We need the floor that a lift truck's driver stands on, 120 a year. Take x = 0 at the front wall, y = 0 at the stand's left edge and z = 0 at the walking surface. Steel walls bound it at x = 0, x = 505 and y = 500; the last two meet in a curve of 180 mm radius. An 8 mm partition stands on it along y = 0, and a 45 mm round post at (412, 470). From under the post round to the partition, the 20 mm wall ends level with the walking surface, to let the driver in; the post reaches 16 mm past the floor's edge and stands partly on that wall.

A pedal is held by two M5 screws at (73, 188) and (217, 302). From below, a 40 mm stop at (435, 325), 70 mm from the curved wall, pushes up with 18 kN when the rear axle reaches the end of its swing. The axle comes to within 20 mm of the walking surface at the left edge.

The driver's weight is minor; the axle stop sizes this plate. A point load beside a welded edge bends a plate by about P/π per millimetre of width: 18,000 / π = 5,730 Nmm/mm. At 12 mm thickness that gives 5,730 / 24 = 239 MPa, which S355 bears. At 8 mm it would be 537 MPa, so the plate would yield. Ribs would get in the axle's way, and 12 mm stays inside the 20 mm allowed.

The piece is a flat laser-cut blank, 505 × 500 mm, with one corner cut to 180 mm radius so that it meets the curved wall and can be welded all along it. The two 5 mm holes stand for M5 threads cut straight into the plate, since nobody can hold a nut underneath. The partition and the post stand on plain surface and are welded there, so they need no slots.

The model, in CadQuery:

```python
"""Floor. Here z = 0 is its underside, and the walking surface is at z = 12."""

import cadquery as cq

SIDES = (-1, 1)
REAR_X, CORNER_R = 2080, 200
BODY_Y = 565
SKIRT_T = 20
TUB_Y, TUB_X = BODY_Y - SKIRT_T, REAR_X - SKIRT_T
BULK_X = 1540
FRAME_T = 15
DECK_T = 12
BAY_X = BULK_X + FRAME_T
WALL_Y = 45
PEDAL = (1700, 290)
PEDAL_SIZE = (160, 130)


def unit_holes(x, y, length, width):
    """Two screws on the diagonal of a unit's base."""
    return [(x + s * (length / 2 - 8), y + s * (width / 2 - 8)) for s in SIDES]


result = (
    cq.Workplane("XY")
    .box(TUB_X - BAY_X, TUB_Y - WALL_Y, DECK_T, centered=False)
    .edges("|Z and >X and >Y")
    .fillet(CORNER_R - SKIRT_T)
    .faces(">Z")
    .workplane(origin=(-BAY_X, -WALL_Y, DECK_T))
    .pushPoints(unit_holes(*PEDAL, *PEDAL_SIZE))
    .hole(5)
)
```
